Seed in a gravity bird feeder runs out under an edge 12 mm above the trough floor and heaps up at about 28°. A wall is needed along the front of the trough, its rear face 32 mm in front of that edge, to keep the seed in while birds lean over it to feed. It stands on the trough floor and ends in housings in the feeder's two sides. The sides are 248 mm apart; each housing is 3 mm deep, 9.4 mm wide and reaches 21.5 mm above the trough floor, with 3.2 mm radii at its top corners. The wood is gnawed, and the air is damp at times. 2,000 a year.

The heap reaches the floor 12 / tan 28° = 23 mm in front of the outlet edge, so it stops short of this wall. The height is there for seed that beaks push forward: at 21 mm the bar stands 9 mm above the outlet edge. It also leaves 0.5 mm in the housing for the wood to swell.

I make it from a spruce strip 9 mm thick, with 0.4 mm of room for glue. The grain runs along its length. A moulder rounds both top edges to 3 mm, which suits the housings' corners and gives the birds no sharp edge to lean over.

The strip is then only crosscut to 254 mm, so the ends reach the bottoms of both housings. No further machining is needed.

CAD program (OpenSCAD, mm):

```openscad
// Inner bar.

$fn = 96;

WIDTH = 260;
PLY = 6;
HOUSING = 3; // depth of the housing in each side
INSIDE = WIDTH - 2 * PLY;
HOUSED = INSIDE + 2 * HOUSING;
BAR_T = 9;
BAR_TOP = 53;
BAR_R = 3;
TROUGH_TOP = 32; // the trough's floor carries the bar; like BAR_TOP, measured from the feeder's underside

module bar_profile() {
    height = BAR_TOP - TROUGH_TOP;
    hull() {
        square([BAR_T, height - BAR_R]);
        for (y = [BAR_R, BAR_T - BAR_R])
            translate([y, height - BAR_R])
                circle(r = BAR_R);
    }
}

translate([-HOUSED / 2, 0, 0])
    rotate([90, 0, 90])
        linear_extrude(height = HOUSED)
            bar_profile();
```
